During taping and loading, a heating chip and its two contact plates, each 24 x 10 mm and together 3.1 mm thick, must stay in line, yet the 110 N that later clamps them has to pass through the stack alone. From the chip's centre, each plate's tab, 1.6 mm wide and 0.3 mm thick, leaves at the same end, 2.2 mm to opposite sides of the centreline, with its inner face 1.25 mm from mid-thickness. The taped pack, with 0.15 mm of film all round, slides other end first into a slot 12.7 mm high, until that end is flush with the slot's far mouth, 17 mm from the chip's centre. The chip reaches 130 °C, and 40,000 packs are built each year in moulds without side actions.

PPS with glass fibre keeps its shape at 130 °C and fills thin bars. I make the frame 2.9 mm thick, 0.2 mm less than the stack, so that it takes none of the clamping force.

The window is 24.4 x 10.4 mm, which gives 0.2 mm of play all round. With an outside width of 12 mm the side bars are 0.8 mm, and the taped pack keeps 0.2 mm to the slot above and below.

A 5 mm nose leads the film into the slot and ends flush with its mouth. Its front edges are chamfered 0.2 mm, and it is cored out to keep the sections even. At the other end a notch 2.4 mm wide and 0.4 mm deep in each face clears a tab. Window, core and notches all open along the thickness, so the tool needs no slides.

The model, in CadQuery:

```python
"""Locating frame. Takes chip and plates, and is thinner than they are, so that they bear the pressure."""

import cadquery as cq

CHIP_L = 24
CHIP_W = 10
CHIP_T = 2.5
FRAME_W, FRAME_T, FRAME_BAR, FRAME_NOSE, PLAY = 12, 2.9, 1.5, 5, 0.2  # the nose leads the film in, and ends flush with the slot's far mouth
TAB_W = 1.6
TAB_OFFSET = 2.2
WRAP_R = 0.3

nose, back = -CHIP_L / 2 - FRAME_NOSE, CHIP_L / 2 + FRAME_BAR

frame = (
    cq.Workplane("XY")
    .box(back - nose, FRAME_W, FRAME_T)
    .translate(((nose + back) / 2, 0, 0))
    .edges("|X")
    .fillet(WRAP_R)
    .faces("<X")
    .edges()
    .chamfer(PLAY)
)

pocket = cq.Workplane("XY").box(CHIP_L + 2 * PLAY, CHIP_W + 2 * PLAY, FRAME_T)

# the nose is cored out
core = (
    cq.Workplane("XY")
    .box(FRAME_NOSE - 2 * FRAME_BAR, CHIP_W - FRAME_BAR, FRAME_T)
    .translate((nose + FRAME_NOSE / 2, 0, 0))
)

# a notch for each tab
notches = (
    cq.Workplane("XY")
    .pushPoints([(back, side * TAB_OFFSET, -side * FRAME_T / 2) for side in (-1, 1)])
    .box(2 * FRAME_BAR, TAB_W + 4 * PLAY, FRAME_T - CHIP_T + 2 * PLAY)
)

result = frame.cut(pocket).cut(core).cut(notches)
```
